A portal's cross beam must come off its posts for transport. Design one plate that serves both sides of that joint: one is welded on top of the post, its twin under the beam.

From the post's axis: the post is 120 mm square. The beam is 120 mm wide, ends 65 mm beyond the axis with its 5 mm end cap, and runs inward from there. Under the post's plate, a 10 mm gusset in the beam's middle plane reaches 300 mm inward from the axis.

The joint passes 12 kN down and a corner moment of up to 3 kN m in the beam's plane. It stands indoors in damp air, and spanners must reach it from both sides. Each portal has two such joints, so 48 plates a year.

A bolted joint has to put its bolts where neither beam nor gusset is in the way. Six M12 holes therefore lie in two rows, 84 mm either side of the middle, their centres 24 mm from the beam's sides. That makes the plate 210 mm wide.

Lengthwise the holes stand at 35, −130 and −295 mm from the post's axis, inward being negative. The outer pairs are 330 mm apart, so 3 kN m pulls 9.1 kN on a pair, or 4.5 kN a bolt. By the post, where the beam's load pulls, the 24 mm lever spread over 48 mm of plate gives about 95 MPa in 12 mm thickness. At the inner pair only the gusset holds the post's plate, 79 mm from the holes. Should the moment reverse, the pull there spreads 79 mm one way and 35 mm to the plate's end, and gives about 130 MPa. S235 takes both.

The plate is 400 mm long. It runs 30 mm past the gusset's toe, 10 mm past the post's outer face and 5 mm past the beam's end cap, which leaves room for the welds. It is laser-cut with 10 mm corner radii, and its 13.5 mm holes are drilled.

CAD program (CadQuery, mm):

```python
"""Cap plate."""

import cadquery as cq


def grid(xs, ys):
    return [(x, y) for x in xs for y in ys]


def both(value):
    return -value, value


CLEAR = {3: 3.4, 4: 4.5, 5: 5.5, 6: 6.6, 8: 9, 10: 11, 12: 13.5, 16: 17.5}
CAP_PLATE, CAP_OVERHANG, CAP_BOLTS = (210, 400, 12), 70, grid(both(84), (35, -130, -295))

width, length, thickness = CAP_PLATE

result = (
    cq.Workplane("XY")
    .center(0, CAP_OVERHANG - length / 2)
    .rect(width, length)
    .extrude(thickness)
    .edges("|Z")
    .fillet(10)
    .faces(">Z")
    .workplane(origin=(0, 0, thickness))
    .pushPoints(CAP_BOLTS)
    .hole(CLEAR[12])
)
```
